We need the eye at the lower end of a grapple's timing link. It turns on a 40 mm pin, in a bush of 44 mm outside diameter, and a flat bar 50 × 20 meets its round.

It sits between two lugs whose faces are 42 mm apart. Both lugs are welded to a cross tube 111 mm in diameter, whose axis runs parallel to the pin, 97.6 mm away. The fillets in the corners between lugs and tube have 6 mm legs, and the eye must clear them at every angle. The worst pull is 124 kN and the worst push 144 kN, both when one jaw jams. Grease arrives through the pin. Yearly number: 600. Mud gets everywhere.

The tube's surface is 97.6 − 55.5 = 42.1 mm from the pin's axis. The eye is 80 across, which passes the tube by 2 mm and leaves a wall of 18 round the 44 mm seat. At 124 kN the section across the bore averages about 91 MPa. The thick wall is there for the bending that the pin adds at the bore.

At 40 long it has 1 mm of float to each lug. A square corner would run into the weld: 1 mm from the lug the fillet still stands 5 mm high, and there is only 2 mm of gap. So both outer edges carry a 6 mm chamfer, which clears the fillet by about 2 mm.

It is turned from 20MnV6 hollow bar, which yields at 450 MPa, saves drilling out the core and welds well to the bar. The seat is bored to size after welding, and a 1 mm lead-in at each end starts the bush. No grease hole weakens the wall.

The model, in build123d:

```python
"""Short eye."""

from math import cos, radians, sin
from build123d import *

def polar(r, angle):
    return r * cos(radians(angle)), r * sin(radians(angle))


SHORT_EYE_L = 40
SHORT_EYE_D = 80
SEAT_D = 44
EDGE = 0.5
LEAD_IN = 1
NIPPLE_D = 6
SHORT_EYE_EDGE = 6  # it clears the lugs' welds on the cross tube


def section(points):
    """The half section of a turned piece, from (diameter, z) points."""
    with BuildSketch(Plane.XZ) as sketch:
        with BuildLine():
            Polyline([(d / 2, z) for d, z in points], close=True)
        make_face()
    return sketch.sketch


def sleeve(outer, bore, start, end, edge=EDGE, mouth=LEAD_IN):
    """The half section of a sleeve with chamfered ends."""
    return section([(bore + 2 * mouth, start), (outer - 2 * edge, start), (outer, start + edge), (outer, end - edge),
                    (outer - 2 * edge, end), (bore + 2 * mouth, end), (bore, end - mouth), (bore, start + mouth)])


def radial(angle, r, z):
    """The plane that touches a round piece at that angle and height, facing out."""
    return Plane((*polar(r, angle), z), x_dir=(0, 0, 1), z_dir=(*polar(1, angle), 0))


outer = SHORT_EYE_D
seat = SEAT_D
length = SHORT_EYE_L
nipple_angle = None
edge = SHORT_EYE_EDGE
recess = ()

with BuildPart() as tube:
    revolve(sleeve(outer, seat, -length / 2, length / 2, edge), Axis.Z)
    if recess:
        floor = recess[-1][1]
        cut = [(seat, 0), *recess, (seat + 2 * LEAD_IN, floor), (seat, floor + LEAD_IN)]
        for way in (-1, 1):
            revolve(section([(d, way * (length / 2 - depth)) for d, depth in cut]), Axis.Z, mode=Mode.SUBTRACT)
    if nipple_angle:
        with Locations(radial(nipple_angle, outer / 2, 0)):
            Cylinder(NIPPLE_D / 2, outer / 2, mode=Mode.SUBTRACT)

result = tube.part
```
